Please design the piece that holds a robot turret's spindle in its bearings from below. Take the lower face of the lower bearing as zero, up as positive.

The bearing's inner ring has a 25 mm bore and is 28.8 mm across; the outer ring beside it stands still. The hollow spindle, 25 mm outside and 15 mm inside, ends at +1.3 mm. It has four M3 threads, 7 mm deep, on a 20 mm circle. Your piece must press on the inner ring, so that both bearings and the spacer between them are clamped against a step on the spindle.

A plastic cable bush is bonded into it from above: 12.8 mm body, with a 14.4 mm flange that lies inside the spindle's bore. There is 11 mm of free height below zero, within a 42 mm bore. It turns with the turret, in a dry place. We build 50 a year.

Only the inner ring may be touched, so the ring's outside is 28.8 mm, the same as the bearing's inner ring. It is turned from 6061-T6 bar, since every surface but the screw holes is round.

A spigot of 24.94 mm enters the bearing's bore and centres the ring. It is 1 mm high, while the spindle ends at 1.3 mm. That 0.3 mm gap makes the screws clamp the bearings rather than pull the ring against the spindle.

The body is 3 mm thick, so with the spigot each screw passes 4 mm of metal. Four 3.4 mm holes lie on the 20 mm circle and leave about 0.8 mm to the spigot's edge. The 13 mm bore takes the bush with 0.1 mm all round for the bond, and its edges are chamfered by 0.6 mm.

The part in CadQuery (millimetres):

```python
"""End ring."""

import cadquery as cq

CLEARANCE = {1.6: 1.8, 2: 2.4, 2.5: 2.9, 3: 3.4, 4: 4.5, 5: 5.5}
B6805_BORE, B6805_RING = 25, 28.8
BREAK, LEAD_IN = 0.4, 0.3  # lead-in chamfers of turned edges and of reamed holes
SPINDLE_BORE = 15
END_RING_T = 3
END_RING_SPIGOT = 1
END_RING_CIRCLE = 20

END_RING_BORE = SPINDLE_BORE - 2

result = (
    cq.Workplane("XY")
    .circle(B6805_RING / 2)
    .extrude(-END_RING_T)
    .faces("<Z").edges().chamfer(BREAK)
    # spigot
    .faces(">Z").workplane()
    .circle(B6805_BORE / 2 - 0.03)
    .extrude(END_RING_SPIGOT)
    .faces(">Z").edges().chamfer(LEAD_IN)
    # bore, chamfered at both ends
    .faces(">Z").workplane()
    .hole(END_RING_BORE)
    .edges(cq.selectors.RadiusNthSelector(0)).chamfer(0.6)
    # screws
    .faces(">Z").workplane()
    .polarArray(END_RING_CIRCLE / 2, 0, 360, 4)
    .hole(CLEARANCE[3])
)
```
